A long sheet-steel cabinet top has a slot along it, and people lean an elbow on the strip beside the slot. Something has to hold that strip up. Measure from the middle of the cabinet's length and from the underside of the 1.5 mm sheet.

- It runs along the strip, 150 mm in from the cabinet's outer side.
- At each end it meets a removable lid whose underside is level with the strip's. Each lid has one M4 screw, 606 mm from the middle, and this screw must hold the end up.
- With 150 N at the middle it may sink 2 mm at most, because a dust film runs that far below the sheet.
- Room: 35 mm downward, and no nearer the slot than 170 mm from the cabinet's outer side. Lengthwise it ends at a frame bar, 618.5 mm from the middle each way.
- 200 a year.

Stiffness decides, over 1,212 mm between the end screws. A 25 x 25 x 2 square tube in S235 sinks 150 x 1,212³/(48 x 210,000 x 15,350) = 1.7 mm at mid-span, within the 2 mm. The stress is only about 37 MPa. The sheet adds some stiffness, which I leave as margin, since a heavier lean would press the cover on to the film. The tube's edge is 162.5 mm from the cabinet's outer side, clear of the limit.

The tube is sawn to 1,232 mm, which leaves 10 mm beyond each screw and a gap of 2.5 mm to each frame bar. Its flat top is welded to the underside of the steel cover, so the two bend together. In the top wall at each end there is a 6.1 mm hole, countersunk to 8 mm. It takes a flush M4 rivet nut, because a 2 mm wall is too thin for a lasting thread and the lid must lie flat on the tube.

CAD program (CadQuery, mm):

```python
"""Cover stiffener. Welded under the guide cover beside the slot, where an operator leans; its ends are screwed to the lids.
Y runs along the tube, with the cabinet's middle at Y = 565; Z = 0 is the tube's axis, so the sheet's underside is at Z = 12.5."""

import cadquery as cq

SHEET = 1.5
DEPTH = 1130
CAB_FRONT = -80
BAR = 25
BAR_WALL = 2
BAR_Y = CAB_FRONT + SHEET + BAR / 2
POST_Y = BAR_Y + BAR


def square_tube(plane, size, wall, length, r):
    inner = size - 2 * wall
    bore = plane.rect(inner, inner).extrude(length).edges("|Y").fillet(r - wall)
    return plane.rect(size, size).extrude(length).edges("|Y").fillet(r).cut(bore)


def frame_screws(piece, plane, points):
    """Holes for countersunk M4 rivet nuts."""
    return piece.copyWorkplane(plane).pushPoints(points).cskHole(6.1, 8, 90, depth=BAR / 2)


STIFFENER_Y = POST_Y - 10

tube = square_tube(
    cq.Workplane("ZX", origin=(0, STIFFENER_Y, 0)), BAR, BAR_WALL, DEPTH - 2 * STIFFENER_Y, BAR_WALL + 1
)
result = frame_screws(
    tube, cq.Workplane("XY", origin=(0, 0, BAR / 2)), [(0, y) for y in (POST_Y, DEPTH - POST_Y)]
)
```
